A robot hand's rigid palm needs a covering that grips smooth handles without marking them, with up to 7 kg hanging in the hand. It must come off for access to screws in the back of the palm, and go on again.

Datum: centre of the palm's heel; x toward the fingertips, y toward the palm side, z toward the thumb.

- The palm is a rounded body about 64 mm long and 79 wide, 25 thick at the heel and 17 at the fingers.
- Four finger bases, 12 wide and 10 thick, leave its front edge. They pivot at (x, z) = (55, 26), (58.5, 6), (53, −13) and (42, −31) mm and swing 30° each way from middle lines that lean toward the thumb by 7°, 2°, −7° and −12°. Thin sensor leads run along the back of each, 3 to 5 mm to the little-finger side of its middle.
- The heel face bolts to the wrist and stays bare.
- The thumb moves on the thumb side, from x 0 to 38, beyond z 20.

Dry indoor use, 40 a year.

Grip without marks, and removal by hand, both point to a stretched silicone sleeve with no fasteners. It is moulded 1.4 mm thick over a core 0.2 mm smaller all round than the palm, so that its own tension keeps it in place.

The skin is open at the heel. That opening lets it peel off the moulding core, and later go over the palm from the fingertip end. It runs on round the thumb's seat, where silicone would catch in the moving joint.

Each finger has its own hole, with a notch for the leads. Webs remain between the fingers and hold the front edge down. On the outer sides of the index and little fingers the holes widen by 12 mm over 20 mm of length, an angle of 31°, so that these fingers can spread. At the full 30° a base's side still presses the hole's edge by about 0.5 mm, and the soft edge gives way. A finger that swings toward its neighbour pushes the web between them by up to 6 mm, and the web must stretch.

The model, in build123d:

```python
"""Palm skin."""

import functools
import math
from collections import namedtuple
from build123d import *

PALM_ROWS = (  # z, x from, x to, share of the full thickness
    (-44, 38, 47.5, 0.42), (-43, 30, 49, 0.66), (-40.5, 21.5, 50, 0.85), (-36.5, 13, 51, 0.96), (-32, 6.5, 52.5, 1), (-25, -1, 55.5, 1), (-17, -7, 59.5, 1),
    (-6, -10, 63.5, 1), (6, -10, 65.5, 1), (17, -9, 64.5, 1), (25, -4, 62, 1), (30, 11, 59.5, 0.98), (33.5, 28, 57, 0.86), (36, 39, 55, 0.6), (37.3, 46, 53, 0.3))
PALM_THICK, BACK_THICK, FRONT_THICK = 14.5, 13, 9.8  # from the middle plane, at the heel and at the fingers
SKIN_T = 1.2
SLOT_HALF = 5.3
STRETCH = 0.2  # the silicone is moulded so much tighter, all round, than what it is pulled over
SKIN_EDGE = ((0, 0), (7, 3), (8, 13), (33, 17), (40, 30))  # round the thumb's seat, x and z
LEAD_GROOVE = ((-16, 20), (-6.4, -5), (-5.2, -3.2))  # from a finger's pivot, where its leads pass into the back of the palm
LINK_W = 12
GAP = 0.3
LONG_L = 36
SHORT_L = 34
Finger = namedtuple("Finger", "name x z first spread knuckle middle end")  # pivot, first link, and the angles as drawn
FINGERS = (
    Finger("index", 55, 26, LONG_L, 7, 0, 0, 8),
    Finger("middle", 58.5, 6, LONG_L, 2, 6, 20, 45),
    Finger("ring", 53, -13, SHORT_L, -7, 30, 26, 42),
    Finger("little", 42, -31, SHORT_L, -12, 38, 30, 33),
)


def polar(r, angle):
    return r * math.cos(math.radians(angle)), r * math.sin(math.radians(angle))


def skin_through(sections):
    """A smooth solid through closed sections, each a list of points."""
    return Solid.make_loft([Wire([Edge.make_spline([Vector(p) for p in points], periodic=True, parameters=list(range(len(points) + 1)))]) for points in sections])


def block(x, y, z):
    """A box between three pairs of bounds."""
    return Solid.make_box(x[1] - x[0], y[1] - y[0], z[1] - z[0], Plane((x[0], y[0], z[0])))


@functools.cache
def palm_form(inset):
    """The outside of the palm with its skin on, or a surface that lies so far under it. The rigid palm lies SKIN_T under it."""
    low, high = PALM_ROWS[0][0], PALM_ROWS[-1][0]
    sections = []
    for z, x0, x1, share in PALM_ROWS:
        z = z + inset * (low + high - 2 * z) / (high - low)
        middle, half = (x0 + x1) / 2, (x1 - x0) / 2 - inset
        points = []
        for k in range(28):
            c, s = polar(1, 360 * k / 28)
            x = middle + half * math.copysign(abs(c) ** 0.8, c)
            heel = PALM_THICK if s > 0 else BACK_THICK
            thick = heel + (FRONT_THICK - heel) * max(x, 0) / x1 - inset
            points.append((x, share * thick * math.copysign((1 - abs(c) ** 5) ** 0.25, s) * (abs(s) > 1e-6), z))
        sections.append(points)
    return skin_through(sections)


def root(finger):
    """A finger's pivot in the palm, pointing as drawn."""
    return Pos(finger.x, 0, finger.z) * Rot(0, -finger.spread, 0)


def flat(points, y0, y1):
    """A prism through the hand's thickness, on an outline in x and z."""
    with BuildPart() as prism:
        with BuildSketch(Plane.XZ.offset(-y1)):
            Polygon(*points, align=None)
        extrude(amount=y1 - y0, dir=(0, -1, 0))
    return prism.part


def lead_grooves():
    return [root(f) * block(*LEAD_GROOVE) for f in FINGERS]


def skin_openings():
    """What the skin leaves bare: the heel with the thumb's seat, and a hole for each finger with its leads."""
    heel = flat([(-30, -60), (0, -60), *SKIN_EDGE, (SKIN_EDGE[-1][0], 60), (-30, 60)], -30, 30)
    near, holes = LINK_W / 2 + GAP, []
    for f in FINGERS:  # webs stay between the fingers; the two outer sides are cut back for the spread
        low, high = 12 if f is FINGERS[-1] else 6, 12 if f is FINGERS[0] else 2
        holes.append(root(f) * flat([(0, -near), (20, -near - low), (20, near + high), (0, near)], -SLOT_HALF, SLOT_HALF))
    return [heel, *[hole + groove for hole, groove in zip(holes, lead_grooves())]]


with BuildPart() as skin:
    add(palm_form(0))
    add(palm_form(SKIN_T + STRETCH), mode=Mode.SUBTRACT)
    add(skin_openings(), mode=Mode.SUBTRACT)

result = skin.part
```
